A signal lead, 5.8 mm across, leaves a motor's encoder cover at right angles, and oil mist and splashes must not follow it in. One seal should close both the lead and the joint under its outlet. Datum: the cover's seat, on the lead's axis, upward positive.

- The cover has an 8 mm hole for the lead, in a flat seat 17 mm wide.
- The hard plastic outlet, 15.6 x 16.4 mm, stands on two feet 4 mm wide, each with an M2 screw through it, at (−5.4, 5.4) and (5.4, −5.4). They hold its underside 1.0 mm above the seat.
- From there a conical recess rises round the lead: 9.4 mm wide at 1.0 mm, 9.0 mm at 4.2 mm. Above that a metal sleeve takes all pull and twist.

The lead doesn't move in use. The cover reaches 95 °C. We need 100,000 a year.

Two leaks, one piece: a flange seals the joint and a cone seals the lead. NBR stands the oil, and transfer moulding forms both at once.

The flange is 15.2 x 16 mm and 1.25 mm thick. The outlet's feet stop at 1.0 mm, so the rubber is always squeezed by 20 %, however hard the screws are tightened. Two corners are cut back with R2.2 to let the feet through. Between such a corner and the cover's 8 mm hole, 1.4 mm of flange remains, but the outlet's recess is 9.4 mm wide here, so only the outer 0.7 mm is squeezed between outlet and seat. This is the joint's narrowest place; it is unbroken, and mist and splashes bring little pressure.

The cone is 0.25 mm larger in radius than its recess over the full 3.2 mm. The outlet presses it inward, and the 5.8 mm hole closes on the jacket. The lead can therefore be threaded through with little force before assembly.

Below the flange a plug 2 mm long, tapering from 8 to 7.6 mm, finds the cover's hole and centres the grommet.

The part in FreeCAD (millimetres):

```python
"""Encoder grommet."""

import FreeCAD as App
import Part
from FreeCAD import Vector

LEAD_HOLE_D = 8
OUTLET_L = 15.6
OUTLET_W = 16.4
OUTLET_R = 2.2
OUTLET_SCREW = 5.4
OUTLET_NOTCH_R = 2.2
OUTLET_LIFT = 1
SIGNAL_D = 5.8
CONE_BASE_D, CONE_TOP_D, CONE_H, GROMMET_SQUEEZE, GROMMET_PLUG = 9.4, 9, 3.2, 0.25, 2
OUTLET_SCREWS = [(-OUTLET_SCREW, OUTLET_SCREW), (OUTLET_SCREW, -OUTLET_SCREW)]


def rounded_box(length, width, height, radius, x=0, y=0):
    """A box centred on (x, y), standing on z = 0, with rounded upright edges."""
    box = Part.makeBox(length, width, height, Vector(x - length / 2, y - width / 2, 0))
    return box.makeFillet(radius, [e for e in box.Edges if e.BoundBox.ZLength > height / 2])


def outlet_notches(height):
    """The two corners that the outlet's screws take."""
    side = 2 * (OUTLET_SCREW + OUTLET_NOTCH_R)
    return [rounded_box(side, side, height, OUTLET_NOTCH_R, 2 * x, 2 * y) for x, y in OUTLET_SCREWS]


plate_h = OUTLET_LIFT + GROMMET_SQUEEZE
grommet = rounded_box(OUTLET_L - 0.4, OUTLET_W - 0.4, plate_h, OUTLET_R)
for notch in outlet_notches(plate_h):
    grommet = grommet.cut(notch)

plug = Part.makeCone(LEAD_HOLE_D / 2 - 0.2, LEAD_HOLE_D / 2, GROMMET_PLUG, Vector(0, 0, -GROMMET_PLUG))
cone = Part.makeCone(CONE_BASE_D / 2 + GROMMET_SQUEEZE, CONE_TOP_D / 2 + GROMMET_SQUEEZE, CONE_H,
                     Vector(0, 0, OUTLET_LIFT))
grommet = grommet.multiFuse([plug, cone]).removeSplitter()

hole = Part.makeCylinder(SIGNAL_D / 2, GROMMET_PLUG + OUTLET_LIFT + CONE_H + 2, Vector(0, 0, -GROMMET_PLUG - 1))
grommet = grommet.cut(hole)

result = grommet
Part.show(result)
```
